- **Datum:** the top plane and axis of the round dish that this piece covers. The bench is 13.6 mm below.
- **Dish rim:** radius 26.25 inside and 27.4 outside at the top, with an R0.5 outer edge; widest, at radius 27.45, 1.5 mm down.
- **Job:** keep falling dust out of a tissue culture while gas always passes, even with condensate about. Go on at any rotation from 1.5 mm off centre, and lift off freely.
- **Above:** the next dish stands on a foot ring 48 mm across, up to 3 mm off centre. A full stack presses with 1.7 N.
- **Room:** 65 mm across, up to 3.4 mm above the datum. Leave the lowest 5 mm over the bench free for a gripper.
- **Loads:** 10 N between opposite 4 x 4 mm pads.
- **Conditions:** 4 to 50 °C, humid; ethanol wipes; 25 kGy of gamma; light for a microscope comes through from above.
- **Supply:** 2,000,000 a year, cheap, thrown away after one use; straight-opening tools.

A lid lying flat on the rim could be sealed by condensate. Three lugs therefore hold the ceiling 0.5 mm above it, and gas goes up inside the skirt and over the rim.

The skirt stands 0.55 mm from the rim. Six tapered ribs stop the lid from sliding across and closing that gap: they allow 0.3 to 0.35 mm of play, so 0.2 mm stays open. The skirt flares to 57.1 mm at a rounded mouth, which finds the rim. It ends 7.9 mm below the datum and leaves 5.7 mm for the gripper.

The top is 1.1 mm thick and flat to 56.7 mm, so a 48 mm foot may stand 4.3 mm off centre.

Clear medical polystyrene, injection moulded, suits the price, the light and the gamma dose. It is brittle, so an R0.5 fillet eases the skirt's root, and the 10 N pinch needs a test. The parting line runs 1 mm above the mouth. The gate sits on a flat 0.2 mm behind that band, away from gloves.

CAD program (OpenSCAD, mm):

```openscad
// Lid, mouth down. z = 0 is the skirt's lower edge, 7.9 mm below the datum on the closed dish.

$fn = 96;

DISH_D = 54.9;
WALL = 0.9;  // the skirt
SIDE_DRAFT = 2;
BEAD_H = 1.5;
LEAD_IN = 0.5;  // the round outside the rim and inside the lid's mouth
LID_D = 58.9;
LID_H = 9.5;
TOP_WALL = 1.1;
LID_DRAFT = 4.5;
LID_ROUND = 0.4;
LID_FILLET = 0.5;  // at the skirt's root, where a pinch bends it
BAND_H = 1;  // the band round the mouth, which ends at the parting line
BAND_ROUND = 0.3;
GATE_FLAT = 0.2;  // the gate breaks off this far behind the band
GATE_FLAT_DRAFT = 1;
LUGS = 3;
LUG_ANGLE = 30;
LUG_H = 0.5;
LUG_W = 1;
LUG_L = 2.6;
LUG_DRAFT = 20;
RIBS = 6;
RIB_H = 2.6;
RIB_D = 1.2;
RIB_PLAY = 0.3;
RIB_DRAFT = 12;
DISH_R = DISH_D / 2;
LID_R = LID_D / 2;
CEILING_Z = LID_H - TOP_WALL;
MOUTH_R = LID_R - WALL;
ARC_STEPS = 8;
eps = 0.01;

// How far a drafted face moves sideways over its height.
function run(height, draft) = height * tan(draft);

function unit(v) = v / norm(v);

// The arc that rounds corner b between its neighbours a and c.
function arc(a, b, c, radius) =
    let (
        u = unit(a - b),
        v = unit(c - b),
        half = acos(u * v) / 2,
        inward = unit(u + v),
        centre = b + inward * radius / sin(half),
        middle = atan2(-inward[1], -inward[0]),
        sweep = -sign(cross(u, v)) * (90 - half)
    )
    [for (i = [0 : ARC_STEPS])
        let (angle = middle + sweep * (2 * i / ARC_STEPS - 1))
        centre + radius * [cos(angle), sin(angle)]];

function point(corner) = [corner[0], corner[1]];

// The face through corners [r, z, corner radius].
module half_section(corners) {
    n = len(corners);
    polygon([for (i = [0 : n - 1])
        let (b = point(corners[i]), radius = corners[i][2])
        each radius > 0
            ? arc(point(corners[(i + n - 1) % n]), b, point(corners[(i + 1) % n]), radius)
            : [b]]);
}

// A drafted pin that hangs from z = 0, where it has diameter d.
module pin(d, height, draft) {
    translate([0, 0, -height])
        cylinder(h = height + eps, r1 = d / 2 - run(height, draft), r2 = d / 2 + run(eps, draft));
}

corner_r = MOUTH_R - run(CEILING_Z, LID_DRAFT);
rib_r = DISH_R - run(BEAD_H - LEAD_IN, SIDE_DRAFT) + RIB_PLAY - run(LUG_H + LEAD_IN, RIB_DRAFT);
flat_x = LID_R - GATE_FLAT;
inside = [
    [0, CEILING_Z, 0],
    [corner_r, CEILING_Z, LID_FILLET],
    [MOUTH_R, 0, LEAD_IN]
];
outside = [
    [LID_R - run(BAND_H, SIDE_DRAFT), 0, BAND_ROUND],
    [LID_R, BAND_H, 0],  // parting line
    [LID_R - run(LID_H, LID_DRAFT), LID_H, LID_ROUND],
    [0, LID_H, 0]
];

module lug() {
    hull()
        for (x = [-1, 1] * (LUG_L - LUG_W) / 2)
            translate([x, 0, 0])
                pin(LUG_W, LUG_H, LUG_DRAFT);
}

difference() {
    union() {
        rotate_extrude($fn = 240)
            half_section(concat(inside, outside));

        // vent lugs
        for (i = [0 : LUGS - 1])
            rotate([0, 0, LUG_ANGLE + i * 360 / LUGS])
                translate([corner_r + LUG_H - LUG_L / 2, 0, CEILING_Z])
                    lug();

        // centring ribs, which run out into the skirt
        for (i = [0 : RIBS - 1])
            rotate([0, 0, LUG_ANGLE + 180 / RIBS + i * 360 / RIBS])
                translate([rib_r + RIB_D / 2, 0, CEILING_Z])
                    pin(RIB_D, RIB_H, RIB_DRAFT);
    }

    // gate flat
    rotate([90, 0, 0])
        linear_extrude(height = 2 * LID_R, center = true)
            polygon([
                [flat_x, BAND_H],
                [LID_R + WALL, BAND_H],
                [flat_x - run(LID_H - BAND_H, GATE_FLAT_DRAFT), LID_H]
            ]);
}
```
